- Keeps drips out of an upright electronics box that hangs inside a cleaning robot, below water tanks' hoses, and carries the radio antenna.
- Datum: middle of the box's top, at its back face.
- Box: aluminium, 344 mm wide, with open corner joints. Its cover closes the front, is 349 mm wide, and ends 94 mm from the back.
- Fan: 92 mm square, in the middle of the cover's width. It stands 25 mm out from the cover, to 119 mm from the back, and its upper side is 39 mm below the box's top.
- Antenna: puck 46 mm across, on an M12 stud 10 mm long, centred 153 mm to one side and 46 mm from the back. Its nut, 4 mm thick, sits under the box's 2 mm top.
- Behind the box, 20 mm are free. In front, the robot's rear wall begins 127 mm from the box's back.
- The box leaves the robot through an opening 364 mm wide.
- 300 a year.

Drips run down to an edge and fall, so the roof only has to reach past every joint. It is a flat sheet, 356 × 129 mm, laser-cut with no folds.

- It overhangs the box by 6 mm at the sides and at the back, and the cover by 29 mm in front and 3.5 mm at the sides. Going through the 364 mm opening it still has 4 mm at each side.
- The fan sets its reach in front. With only 6 mm past the cover, it would end 19 mm short of the fan's front, and drips from its front edge would land on the fan and could seep in where that meets the cover. So the front edge lies 123 mm from the back: 4 mm past the fan, and 4 mm clear of the robot's rear wall.
- 5052 sheet welds to the aluminium box and needs no coating indoors.
- At 2 mm, roof and box top together take 4 mm of the antenna's 10 mm stud. That leaves 6 mm for the 4 mm nut.
- The stud's hole is 13 mm. The puck lies wholly on the sheet, 2 mm from its side edge, so its gasket seals all round.
- The corners have a 4 mm radius, as hands work beside them.

The part in build123d (millimetres):

```python
"""Box roof."""

import functools
from build123d import *

UP = (0, 0, 1)
AHEAD = (1, 0, 0)
BOX_SIZE = (344, 280, 90)
BOX_T = 2
ROOF_LAP = 6
FAN_SIZE = (92, 25)
FAN_LAP = 4  # past the fan's front; as much is left to the robot's rear wall
ANTENNA_AT = (153, 46)
ANTENNA_STUD = (12, 10)


def at(x=0, y=0, z=0, up=UP, ahead=None):
    """A place whose z axis points along up."""
    return Location(Plane((x, y, z), x_dir=ahead or (AHEAD if up[0] == 0 else (0, 1, 0)), z_dir=up))


def span(middle, length):
    return middle - length / 2, middle + length / 2


def outline(points, radius=0):
    """A polygon of (x, y) or (x, y, corner radius)."""
    with BuildSketch(mode=Mode.PRIVATE) as sketch:
        corners = [p[:2] for p in points]
        turning = sum(a[0] * b[1] - a[1] * b[0] for a, b in zip(corners, corners[1:] + corners[:1]))
        Polygon(*(corners if turning > 0 else corners[::-1]), align=None)
        for p in points:
            if r := p[2] if len(p) > 2 else radius:
                fillet(sketch.vertices().sort_by_distance((p[0], p[1], 0))[0], r)
    return sketch.sketch


def oblong(xs, ys, radius=0):
    """The corners of a rectangle from two spans."""
    return [(xs[0], ys[0], radius), (xs[1], ys[0], radius), (xs[1], ys[1], radius), (xs[0], ys[1], radius)]


def side_plane(y):
    """The plane of x and z at y."""
    return Plane.XZ.offset(-y)


def rod(d, low, high, places=(Pos(),), mode=Mode.ADD):
    """A cylinder along the z axis of each place."""
    with Locations(*(place * Pos(0, 0, (low + high) / 2) for place in places)):
        Cylinder(d / 2, high - low, mode=mode)


def holes(places, d, depth):
    """Holes that enter at each place, against its z axis."""
    rod(d, -depth, 0.5, places, Mode.SUBTRACT)


BOX_FRONT = BOX_SIZE[2] + 2 * BOX_T
ANTENNA_SEAT = at(ANTENNA_AT[0], BOX_SIZE[1] / 2 + BOX_T, ANTENNA_AT[1], (0, 1, 0))


@functools.cache
def make_box_roof():
    """It sheds drips past the box's corners, the cover's joint and the fan.
    The origin is the middle of the box's back, 140 below the brief's datum; y points up, and z toward the cover."""
    with BuildPart() as roof:
        extrude(side_plane(BOX_SIZE[1] / 2 + BOX_T) * outline(oblong(span(0, BOX_SIZE[0] + 2 * ROOF_LAP), (-ROOF_LAP, BOX_FRONT + FAN_SIZE[1] + FAN_LAP), 4)), BOX_T)
        holes([ANTENNA_SEAT], ANTENNA_STUD[0] + 1, BOX_T)
    return roof.part


result = make_box_roof()
```
